In a small servo this idler takes the drive from one pinion and hands it, slower, to the output wheel. Both lie on a common axis, 5.0 mm from its own. It turns on a fixed hardened pin, 0.8 across. z = 0 is the top of the gear it rests on; mm.

- Driver: steel, 10 teeth, module 0.2, 20 degrees, shift 0.6, tip 2.61, root 1.66, full teeth from z -0.3 to 1.1. Wanted 4:1.
- Output wheel: brass, 25 teeth, module 0.3, 25 degrees, shift -0.2, tip 8.04, root 6.67, z 1.4 to 3.8, lowered in from above. Wanted 3.125:1.
- A fixed face limits it at z 4.05. The case is 9.4 wide inside, centred on the pin.

At stall the output carries 0.177 N m. Greased, about 530 rpm, 100,000 a year.

The ratios fix 40 teeth for the wheel and eight for the pinion. At stall the gear passes 177 / 3.125 = 57 N mm, so the small pinion's teeth push with 57 / 1.21 = 47 N. That calls for steel.

Wheel and pinion are one piece, as a joint between them would have to carry all of that torque. Metal injection moulding forms both sets of teeth at once, and at this volume the tool pays. The bore is reamed afterwards to 0.815, for 0.015 of play on the pin.

The wheel is 1.1 thick, 0.3 clear of the output wheel above. It is 8.22 across, about 0.6 clear of each side wall. Its shift of -0.8 answers the driver's +0.6 and leaves about 0.03 of backlash. The pinion's root is 1.82, so 0.5 of steel surrounds the bore.

The length is 3.9, with 0.15 of end play under the fixed face. The pinion's upper tips are chamfered 0.15 for the output wheel.

CAD program (CadQuery, mm):

```python
"""Third gear."""

import cadquery as cq
from math import acos, cos, hypot, pi, radians, sin, sqrt, tan

UPPER_SEAM = 12.6
FINE_LEAD_IN = 0.1
BOSS_Z = 18.85
DECK_Z = UPPER_SEAM
THRUST_H = 0.1
THIRD_WHEEL = dict(teeth=40, module=0.2, pressure_angle=20, shift=-0.8, tip_d=8.22, root_d=7.3)
THIRD_PINION = dict(teeth=8, module=0.3, pressure_angle=25, shift=0.21, tip_d=3.11, root_d=1.82)
FIRST_FACE = 0.8
SECOND_FACE = 0.6
THIRD_FACE = 1.1
END_PLAY, WHEEL_GAP = 0.15, 0.3
THRUST_Z = DECK_Z + THRUST_H
FIRST_Z = THRUST_Z + THRUST_H
SECOND_Z = FIRST_Z + FIRST_FACE + WHEEL_GAP
THIRD_Z = SECOND_Z + SECOND_FACE + WHEEL_GAP
THIRD_L = BOSS_Z - END_PLAY - THIRD_Z
GEAR_CHAMFER = 0.15  # on the ends of teeth that slide into mesh
PIN_D = 0.8
BORE_PLAY = 0.015  # of the idle gears, greased on hardened axles; the third bears 5 MPa at 0.02 m/s at rated load
PIN_BORE_D = PIN_D + BORE_PLAY


def tooth_outline(teeth, module, pressure_angle, shift, tip_d, root_d):
    """Involute spur teeth with fully rounded roots; the first tooth lies on +X."""
    angle, step = radians(pressure_angle), 2 * pi / teeth
    base, tip, root = module * teeth / 2 * cos(angle), tip_d / 2, root_d / 2
    involute = lambda a: tan(a) - a
    half = lambda r: (pi / 2 + 2 * shift * tan(angle)) / teeth + involute(angle) - involute(acos(min(base / r, 1)))
    at = lambda r, a: (r * cos(a), r * sin(a))
    rounding = module / 2
    for _ in range(30):  # the circle that touches the root and both flanks; foot is where it leaves them
        centre = root + rounding
        gap, radial_gap = step / 2 - half(centre), step / 2 - half(base)
        roll = sqrt(max(centre**2 - base**2, 0)) - base * gap
        rounding, foot = (base * gap, hypot(base, roll)) if roll > 0 else (centre * sin(radial_gap), centre * cos(radial_gap))
    flank = [foot + (tip - foot) * f for f in (0, 0.1, 0.3, 0.6, 1)]
    outline = cq.Workplane("XY").moveTo(*at(foot, -half(foot)))
    for k in range(teeth):
        a = k * step
        outline = (
            outline
            .spline([at(r, a - half(r)) for r in flank[1:]], includeCurrent=True)
            .threePointArc(at(tip, a), at(tip, a + half(tip)))
            .spline([at(r, a + half(r)) for r in flank[-2::-1]], includeCurrent=True)
            .threePointArc(at(root, a + step / 2), at(foot, a + step - half(foot)))
        )
    return outline.close()


def tooth_chamfer(tip_d, z, size=GEAR_CHAMFER):
    """The ring that chamfers the tips at their upper end z."""
    tip = tip_d / 2
    return (
        cq.Workplane("XZ")
        .polyline([(tip - size, z), (tip + size, z - 2 * size), (tip + size, z)])
        .close()
        .revolve(360, (0, 0, 0), (0, 1, 0))
    )


pinion = (
    tooth_outline(**THIRD_PINION)
    .extrude(THIRD_L)
    .cut(tooth_chamfer(THIRD_PINION["tip_d"], THIRD_L))
)
wheel = tooth_outline(**THIRD_WHEEL).extrude(THIRD_FACE)

result = (
    pinion.union(wheel)
    .faces("<Z")
    .workplane(origin=(0, 0, 0))
    .cskHole(PIN_BORE_D, PIN_BORE_D + 2 * FINE_LEAD_IN, 90)
)
```
